- Job: passes the drive from a pinion to the gear of a cleaning robot's main brush, which lies too far away to mesh with it.
- Pinion: acetal, 13 teeth, module 0.6, 20°, shift +0.3, at 12.9 mm centres.
- Brush gear: acetal, 30 teeth, shift +0.3, at 18 mm centres, 3.8 wide.
- Bearing: a fixed acetal post, 4.04 at its foot and slightly tapered, 3.95 high.
- Ends: a seat 7 across at the post's foot; opposite, 4.15 above that seat, a ring of 13.4 to 16.4 diameter that keeps the gear on.
- Duty: 1,000 rpm, 0.06 N m at the brush in use and 0.25 N m in a jam. The box is greased at assembly. 50,000 a year.

Centres of 18 and 12.9 fix 30 teeth of module 0.6, with a shift of −0.3 to suit both mates. Those mates and the post are acetal, so I mould this gear in nylon and have unlike plastics at all three contacts.

The post is the hot spot. In use each mesh carries 0.06 / 0.009 = 6.7 N, together at most 14 N. On a 4 × 3.4 bearing, without the bore's chamfer, that is 1.0 MPa at 0.21 m/s, more than I would run dry, so the gear depends on the grease. The bore is 4.2, for free running on the tapered post.

In a jam the teeth see 28 / (3.8 × 0.6 × 0.3) = 41 MPa. That is near what damp nylon stands, so the controller must cut the motor, and life needs a test.

One face is recessed to leave a 2 mm web. The recess stops at 12.6, so the retaining ring still meets a solid rim.

The model, in FreeCAD:

```python
"""Idler gear."""

from math import acos, cos, degrees, pi, radians, sin, tan
import FreeCAD as App
import Part
from FreeCAD import Vector


def polar(r, angle):
    return Vector(r * cos(radians(angle)), r * sin(radians(angle)), 0)


WALL = 2
PLAY = 0.2
LEAD_IN = 0.4
MODULE = 0.6
SHIFT = 0.3
BACKLASH = 0.1
BRUSH_N = 30


def ring(outer, inner, z0, z1):
    base = Vector(0, 0, z0)
    return Part.makeCylinder(outer / 2, z1 - z0, base).cut(Part.makeCylinder(inner / 2, z1 - z0, base))


def teeth(module, n, shift=0):
    """An involute spur gear of 20 degrees with a tooth on +x."""
    pitch, pressure = module * n / 2, radians(20)
    base, tip, root = pitch * cos(pressure), pitch + module * (1 + shift), pitch - module * (1.25 - shift)
    start = base if base > root else root
    thick = module * (pi / 2 + 2 * shift * tan(pressure)) - BACKLASH / 2

    def half(r):
        roll = acos(min(base / r, 1))
        return degrees(thick / (2 * pitch) + tan(pressure) - pressure - tan(roll) + roll)

    flank = [start, (2 * start + tip) / 3, tip]
    edges = []
    for k in range(n):
        mid = 360 * k / n
        rise = [polar(r, mid - half(r)) for r in flank]
        fall = [polar(r, mid + half(r)) for r in reversed(flank)]
        foot = polar(root, mid - half(start))
        heel = polar(root, mid + half(start))
        following = polar(root, mid + 360 / n - half(start))
        if start > root:
            edges.append(Part.LineSegment(foot, rise[0]).toShape())
        edges.append(Part.Arc(*rise).toShape())
        edges.append(Part.LineSegment(rise[-1], fall[0]).toShape())
        edges.append(Part.Arc(*fall).toShape())
        if start > root:
            edges.append(Part.LineSegment(fall[-1], heel).toShape())
        edges.append(Part.LineSegment(heel, following).toShape())
    return Part.Face(Part.Wire(edges))


def lead_in(d, size=LEAD_IN):
    """The cone that chamfers the mouth of an upright bore that runs up from z = 0."""
    return Part.makeCone(d / 2 + size, d / 2 - size, 2 * size)


gear = teeth(MODULE, BRUSH_N, -SHIFT).extrude(Vector(0, 0, 3.8))
gear = gear.cut(ring(12.6, 7.4, WALL, 3.8))
gear = gear.cut(Part.makeCylinder((4 + PLAY) / 2, 3.8))
gear = gear.cut(lead_in(4 + PLAY))

result = gear
Part.show(result)
```
